Before it joins its engine, an alternator of about 1,450 kg is slung from two points above its shaft, and this part is the front one. It stands on top of the frame, a mild steel cylinder 686 mm across with an 8 mm wall. Measured back from the face of the engine's flywheel housing, its middle lies at 330 mm, the alternator's mass centre at about 590 mm and the rear lifting point at 1,015 mm; the space from 235 to 510 mm is free. Both sling legs lie in the upright plane through the shaft. The hook needs a 40 mm hole, and while the alternator is being tilted this point may carry all of it. Yearly need: 200.

Hanging level, the front point takes (1,015 − 590) / (1,015 − 330) = 62% of the weight, about 8.8 kN. The worst case is all of it, 14.2 kN.

A flat plate is enough, laser-cut from 15 mm S235 and welded all round its foot. It stands along the shaft, so slanting sling legs pull in its plane and don't bend it sideways. This also lets a straight foot sit on the round frame: across 15 mm the cylinder falls away by less than 0.1 mm.

The plate is 100 mm wide and 100 mm high with a round head. The 44 mm hole lies 52 mm up, which leaves 26 mm of steel above it. Beside the hole, 56 × 15 mm carries 14.2 kN at 17 MPa. The foot gives 230 mm of weld to spread the load into the 8 mm wall.

CAD program (build123d, mm):

```python
"""Alternator eye. The origin is the middle of its foot, on top of the frame; x runs along the shaft and y points up."""

from build123d import *

ADD, CUT = Mode.ADD, Mode.SUBTRACT


def block(x0, x1, y0, y1, z0, z1, mode=ADD, r=0, along=Axis.Z):
    """A box between its limits; r rounds the edges that run along one axis."""
    box = Solid.make_box(abs(x1 - x0), abs(y1 - y0), abs(z1 - z0), Plane((min(x0, x1), min(y0, y1), min(z0, z1))))
    add(box.fillet(r, box.edges().filter_by(along)) if r else box, mode=mode)


def rod(a, b, d, mode=ADD):
    run = Vector(b) - Vector(a)
    add(Solid.make_cylinder(d / 2, run.length, Plane(a, z_dir=run)), mode=mode)


def disc(d, z0, z1, at=(0, 0), mode=ADD):
    rod((*at, min(z0, z1)), (*at, max(z0, z1)), d, mode)


SLING_EYE = 100
SLING_EYE_T = 15
SLING_HOLE = 44

r, half = SLING_EYE / 2, SLING_EYE_T / 2
with BuildPart() as p:
    block(-r, r, 0, r, -half, half)
    disc(SLING_EYE, -half, half, (0, r))
    disc(SLING_HOLE, -half, half, (0, r + 2), CUT)

result = p.part
```
